A chiller's condenser gives 3.3 kW to room air through finned copper tubes. The fins come as seven equal packs, threaded on to the tubes side by side; this is one pack. Positions are from the middle of the fin, u along the air's path and v upward.

- Each pack fills 42 mm of tube length.
- 30 tubes pass through, in three rows at u -26, 0 and 26 mm. Each row has ten at 30 mm pitch, from v -142.5 mm in the outer rows and from v -127.5 mm in the middle one.
- Tubes go in at 9.52 mm diameter and are then expanded to 9.72 mm. They must grip the fins and pass heat well.
- Air surface at least 0.86 m² a pack, at 107 m³/h.
- Shroud flanges close on the top and bottom edges, at v ±150 mm. Depth along u is at most 79 mm.
- Users vacuum dust from the front.
- 10,500 packs a year.

Air takes up heat poorly, so the pack is mostly surface. It has 21 fins of 74 x 300 mm. Less the holes, the collars' walls and the rings on which flares stand, both sides give 0.82 m², and the collars with their flares add 0.05 m², so the pack just passes 0.86 m².

The fins are pressed from aluminium strip, 0.15 mm thick. 1050 is nearly pure: it conducts well and is ductile enough to draw a collar at each hole. At 10,500 packs, some 220,000 fins a year, a press tool pays.

The collars do two jobs. Each stands on the next fin and so sets the 2 mm pitch without spacers. Straight collars couldn't do so reliably: their 0.15 mm ends would meet the next fin just where drawing rounds the mouth of its hole, so they would sink in and the pitch would close up. The collars' free ends are therefore flared to 11 mm outside diameter, which takes them 0.69 mm past the hole's edge, on to flat sheet. The collars also give the expanded tube a sleeve to press against, where a bare hole would touch it only along a 0.15 mm edge.

Holes are drawn at 9.62 mm. Tubes expanded to 9.72 mm would only just fill collars of that same bore, and wouldn't grip them. At 9.62 mm the tubes still have 0.1 mm of play going in, and their expansion stretches each collar by 0.1 mm, which makes it grip. The gaps between fins are 1.85 mm wide and run straight through from the front, where the user vacuums.

The model, in build123d:

```python
"""Fin pack."""

from build123d import *

Z = Vector(0, 0, 1)
CUT = Mode.SUBTRACT
COIL_ROWS = 3
COIL_TUBES = 10
TUBE_PITCH = 30
ROW_PITCH = 25.98
FIN_T = 0.15
FIN_PITCH = 2
FINS = 21
FIN_SIZE = (74, 300)
TUBE_HOLE = 9.62  # the tubes are expanded to 9.72 in it, and so grip
FLARE_D = 11
TUBES = [[((row - 1) * ROW_PITCH, (k - (COIL_TUBES - 1) / 2 + (0.25 if row == 1 else -0.25)) * TUBE_PITCH) for k in range(COIL_TUBES)] for row in range(COIL_ROWS)]


def rod(start, way, d, length, mode=Mode.ADD):
    """A cylinder from a point, or from each of a list of points."""
    with Locations(*[Plane(Vector(p), z_dir=way).location for p in (start if isinstance(start, list) else [start])]):
        Cylinder(d / 2, length, align=(Align.CENTER, Align.CENTER, Align.MIN), mode=mode)


def drill(start, way, d, depth):
    rod(start, way, d, depth, CUT)


holes, long = [(u, v, 0) for row in TUBES for u, v in row], FINS * FIN_PITCH
with BuildPart() as pack:
    with Locations(*[(0, 0, k * FIN_PITCH) for k in range(FINS)]):
        Box(*FIN_SIZE, FIN_T, align=(Align.CENTER, Align.CENTER, Align.MIN))
    rod(holes, Z, TUBE_HOLE + 2 * FIN_T, long)  # collars
    rod([(u, v, k * FIN_PITCH - FIN_T) for k in range(1, FINS + 1) for u, v, _ in holes], Z, FLARE_D, FIN_T)  # their flared ends, which bear on the next fin
    drill(holes, Z, TUBE_HOLE, long)

result = pack.part
```
